Behind each long side wall of an optical table's top we need a backing that keeps the wall flat and ties it to the skins above and below. The wall is steel sheet only 2 mm thick.

Distances are from the table's lengthwise centre line. The wall's inner face is at 471 mm. The edge of the inner plate stack is at 459 mm and must stay free, because rubber layers let those plates slide slightly as the top bends. The two skins are 136.1 mm apart. Lengthwise, the part ends at the short walls, whose inner faces are 1,242 mm apart. The backings of the short sides butt against its inner face.

One foot of an instrument may stand above it: 3,500 / 3 = 1,170 N. The space is closed and dry, at 10 to 40 °C. We build 300 tables a year with two of these each, so 600.

This is a plain board, 1,242 x 136.1 x 10 mm, sawn from MDF. It needs no other machining.

The thickness comes from the 12 mm between wall and plate stack. A 10 mm board leaves 2 mm free, so the plates can slide without rubbing. It also offers the glue a 10 mm wide edge at each skin, where the wall alone would offer 2 mm.

The load is small for that edge. To stay below 5 MPa, 1,170 N needs 1,170 / (10 x 5) = 23 mm of its length, and the skin spreads the foot's load along it.

MDF is flat and glues well on faces and edges. At about 750 kg/m³ the board weighs 1.3 kg; the same piece in steel would weigh 13 kg and add nothing that the wall needs. MDF swells when wet, which is acceptable only because the space is closed and dry.

The model, in OpenSCAD:

```openscad
// Long liner, drawn lying flat about its own middle.
// In the table it stands on edge: the face at z = 0 looks toward the plate stack,
// 461 mm from the table's lengthwise centre line, and the face at z = 10 is glued to the wall.

$fn = 96;

LENGTH = 1250;
TOP_T = 145;
SKIN_T = 3.9;
BOTTOM_T = 5;
WALL_IN = 2;
WALL_T = 2;
LINER_T = 10;
WALL_H = TOP_T - SKIN_T - BOTTOM_T;
INNER_L = LENGTH - 2 * (WALL_IN + WALL_T + LINER_T);
length = INNER_L + 2 * LINER_T;
width = WALL_H;
thickness = LINER_T;

translate([-length / 2, -width / 2, 0])
    cube([length, width, thickness]);
```
